A copper contact jaw needs a spring on its outer face. It must press the jaw's tip on a busbar with about 90 N, and its heel on a copper strap with more than 200 N. Lengths run from the line of two rivets.

- **Jaw:** 50 mm wide, in three fingers parted by 3 mm slits, 9 mm each side of the middle, starting 9 mm behind the rivets. Its outer face is flat from 20 mm in front to 15 mm behind, then slopes inward by 6.1 mm over 35 mm to the contact line.
- **Movement:** the jaw rocks on its heel, 20 mm in front. The busbar lifts the contact line about 1.4 mm, and up to 1.5 mm more if it lies off line.
- **Rivets:** 6 mm, 26 mm apart, through sleeves that end 1.5 mm above the jaw's outer face and slide in strap and jaw to follow a busbar off line. An opposite spring sits on their other ends.
- **Surroundings:** warm, dry air; the jaw beneath carries the current.
- **Make:** 10,000 a year.

One leaf has to press at two places, so I use a bow held at its rivets: 1 mm strip of 301 spring steel, which needs no plating. The number made pays for a progressive die.

- **Unequal arms:** the tip bears 46 mm behind the rivets, close to the jaw's contact line, and the heel 18 mm in front. A single line of rivets holds no moment, so 90 N at the tip gives 90 × 46 / 18 = 230 N at the heel.
- **Three fingers:** slits in line with the jaw's let each copper finger have its own spring.
- **Arch of 1.5 mm when fitted:** it seats on the sleeve ends. Even lifted by 1.4 + 1.5 = 2.9 mm, the jaw rises only 2.9 × 20 / 70 = 0.8 mm there, so it doesn't touch the arch.
- **Stress:** across the two 6.1 mm rivet holes, 90 × 46 / (37.8 × 1² / 6) = 657 MPa. That calls for hard-rolled strip, and the bends have an 8 mm radius.

The free leaf is bent further than the fitted shape; that difference makes the force. The model draws the free shape, which is the one the die must leave. Borne at its two ends, the leaf needs 320 × 18² × 46² / (3 × 190,000 × 3.67 × 64) = 1.6 mm of flattening at the rivets for the full 90 + 230 = 320 N. A centred busbar's lift supplies only 1.4 × 20 / 70 = 0.4 mm, so a leaf with a free arch of 1.5 mm would press on the busbar with 90 × 0.4 / 1.6 = 23 N. The free arch is therefore higher by the missing 1.2 mm, at 2.7 mm, and riveting flattens it to 1.5 mm.

The model, in OpenSCAD:

```openscad
// Jaw spring, drawn free. A bow, flattened by its rivets, that presses its jaw on the bar with 90 N and on the strap with 230 N.

$fn = 96;

STRAP = [50, 50, 15];
STRAP_HOLES = [-13, 13];
RIVET_HOLE = 6.1;
JAW_KNEE = 15;
JAW_TOUCH = 50;
JAW_SET = 6.1;
SPRING_T = 1;
SPRING_ARCH = 1.5;  // fitted, on the sleeve ends
SPRING_PRELOAD = 1.2;  // flattened out by riveting
SPRING_ENDS = [-18, 46];
SLITS = [-9, 9];
SLIT_W = 3;
SLIT_FROM = 9;
BEND_STEPS = 12;

heel = SPRING_ENDS[0];
tip = SPRING_ENDS[1];
drop = JAW_SET * (tip - JAW_KNEE) / (JAW_TOUCH - JAW_KNEE);
free_arch = SPRING_ARCH + SPRING_PRELOAD;

function heading(p, q) = atan2(q[1] - p[1], q[0] - p[0]);
function normal(a) = [-sin(a), cos(a)];

// Arc at corner q between p and s, r on the middle line, shifted by o to its left.
function bend(p, q, s, r, o) =
    let (
        a = heading(p, q),
        b = heading(q, s),
        k = sign(b - a),
        centre = q + k * r / cos((b - a) / 2) * normal((a + b) / 2)
    )
    [for (i = [0 : BEND_STEPS]) centre + (o - k * r) * normal(a + (b - a) * i / BEND_STEPS)];

// One face of the sheet, o to the left of its middle line.
function side(middle, r, o) =
    let (n = len(middle) - 1)
    concat(
        [middle[0] + o * normal(heading(middle[0], middle[1]))],
        [for (i = [1 : n - 1]) each bend(middle[i - 1], middle[i], middle[i + 1], r, o)],
        [middle[n] + o * normal(heading(middle[n - 1], middle[n]))]
    );

// Sheet folded along its middle line in the YZ plane, from start to end across it; radius is the inside radius.
module bent(middle, t, start, end, radius) {
    upper = side(middle, radius + t / 2, t / 2);
    lower = side(middle, radius + t / 2, -t / 2);
    translate([start, 0, 0])
        rotate([90, 0, 90])
            linear_extrude(end - start)
                polygon(concat(lower, [for (i = [len(upper) - 1 : -1 : 0]) upper[i]]));
}

// Cutters for holes, to both sides of each point.
module holes(points, d, reach = 12) {
    for (p = points)
        translate(p)
            cylinder(d = d, h = 2 * reach, center = true);
}

// A leaf of three fingers; the origin lies between its rivets.
module fingers(middle, t, radius, hole) {
    difference() {
        bent([for (p = middle) [p[0], p[1] + t / 2]], t, -STRAP[0] / 2, STRAP[0] / 2, radius);
        for (u = SLITS)
            linear_extrude(4 * JAW_SET, center = true)
                hull()
                    for (y = [SLIT_FROM + SLIT_W / 2, SLIT_FROM + 2 * JAW_TOUCH - SLIT_W / 2])
                        translate([u, y])
                            circle(d = SLIT_W);
        holes([for (u = STRAP_HOLES) [u, 0, 0]], hole);
    }
}

fingers([[heel, 0], [heel / 2, free_arch], [JAW_KNEE, free_arch], [tip, -drop]], SPRING_T, 8, RIVET_HOLE);
```
